A yoke on our robot is driven on one side and needs an idle pivot on the other. The same pivot serves both ankles and the waist: three per robot, 90 a year.

Datum is the outer face of the yoke's arm, depths measured inward. The arm is 8 mm thick, with a 39 mm recess 3 mm deep, a 20.05 mm bore and three M3 threads on a 30 mm circle, at the ankle one of them straight below the axis. A 2 mm gap follows, then a ball bearing 17 × 35 × 10 at depth 10 to 20. The bearing must be able to float along the pivot, since the driven side locates the joint. Radial load reaches 2.4 kN, with the joint swinging up to 25° each way.

At the ankle the pivot goes in after the yoke, its final 20 mm straight along its axis. A fixed lever overhangs that path 18 mm above the axis, starting 14 mm outside the arm.

This is a stepped round part, so it is turned from both ends, then drilled and given one milled flat, in anodised 7075-T6.

A 38.6 mm head, 3 mm thick, sinks flush into the recess and takes three countersunk M3 screws. A 20 mm spigot centres the pivot in the arm and ends in a shoulder at depth 9.5, 0.5 mm short of the bearing. The journal is 16.985 mm, a sliding fit, so the bearing can slide along it, and ends at depth 20. A shoulder at depth 10 would stand right against the inner ring, with no gap for float towards the arm: if the arm sat a tenth too close, the screws would press the shoulder on the bearing.

An 11 mm bore saves weight. At the journal's root 2.4 kN × 5.5 mm bends a 17 / 11 mm tube with about 33 MPa, so aluminium is ample.

The full head would reach 19.3 mm above the axis and strike the lever on its way in. One flat, 17.4 mm from the axis, lets it pass with 0.6 mm to spare.

CAD program (FreeCAD, mm):

```python
"""Ankle trunnion. Hollow idle pivot of ankle and waist.
z = 0 is the outer face of the yoke's arm, and depths run along -Z. At the ankle +X points up, to the lever."""

import math
import FreeCAD as App
import Part
from FreeCAD import Vector

Z = Vector(0, 0, 1)


def polar(r, angle, centre=(0, 0)):
    return centre[0] + r * math.cos(math.radians(angle)), centre[1] + r * math.sin(math.radians(angle))


def circle_of(d, count, start=0):
    return [polar(d / 2, start + 360 * k / count) for k in range(count)]


CLEAR = {2.5: 2.9, 3: 3.4, 4: 4.5, 5: 5.5, 6: 6.6, 8: 9}
BEARINGS = {"6803": (17, 19.9, 26, 5), "6805": (25, 28.8, 37, 7), "6003": (17, 22.8, 35, 10), "32004": (20, 29, 42, 15)}  # bore, inner ring, outside, width
ARM_T = 8
IDLE_PLAY = 0.015  # g6: an idle pivot slides into its bearing and floats there; the driven side locates the joint
PILOT_D = 20
YOKE_GAP = 2
FLOAT_GAP = 0.5  # from the shoulder to the bearing's inner ring, so that the screws never press on it
TRUNNION_BORE = 11
TRUNNION_SCREWS = circle_of(30, 3, 60)


def turned(profile):
    """Revolves a profile of (radius, z) about Z."""
    points = [Vector(r, 0, z) for r, z in profile]
    return Part.Face(Part.makePolygon(points + points[:1])).revolve(Vector(0, 0, 0), Z, 360)


def countersunk(points, size, grip):
    """The cutters of countersunk screw holes, down from z = 0."""
    radius, head = CLEAR[size] / 2, 1.12 * size  # ISO 10642
    cutters = []
    for u, v in points:
        hole = Part.makeCylinder(radius, grip, Vector(u, v, 0), -Z)
        sink = Part.makeCone(head, radius, head - radius, Vector(u, v, 0), -Z)
        cutters.append(hole.fuse(sink))
    return cutters


def idle_journal(bearing):
    bore, *_, width = BEARINGS[bearing]
    return bore - IDLE_PLAY, width


bearing = "6003"

bearing_z = -ARM_T - YOKE_GAP
shoulder = bearing_z + FLOAT_GAP
bore, width = idle_journal(bearing)
pivot = turned([(TRUNNION_BORE / 2, 0), (19.3, 0), (19.3, -3), (PILOT_D / 2, -3), (PILOT_D / 2, shoulder + 0.5), (PILOT_D / 2 - 0.3, shoulder), (bore / 2, shoulder),
                (bore / 2, bearing_z - width + 0.5), (bore / 2 - 0.5, bearing_z - width), (TRUNNION_BORE / 2, bearing_z - width)])
pivot = pivot.cut(countersunk(TRUNNION_SCREWS, 3, 3))
if bearing == "6003":
    pivot = pivot.cut(Part.makeBox(25 - 17.4, 24, 3, Vector(17.4, -12, -3)))  # passes under the ankle's lever

result = pivot.removeSplitter()
Part.show(result)
```
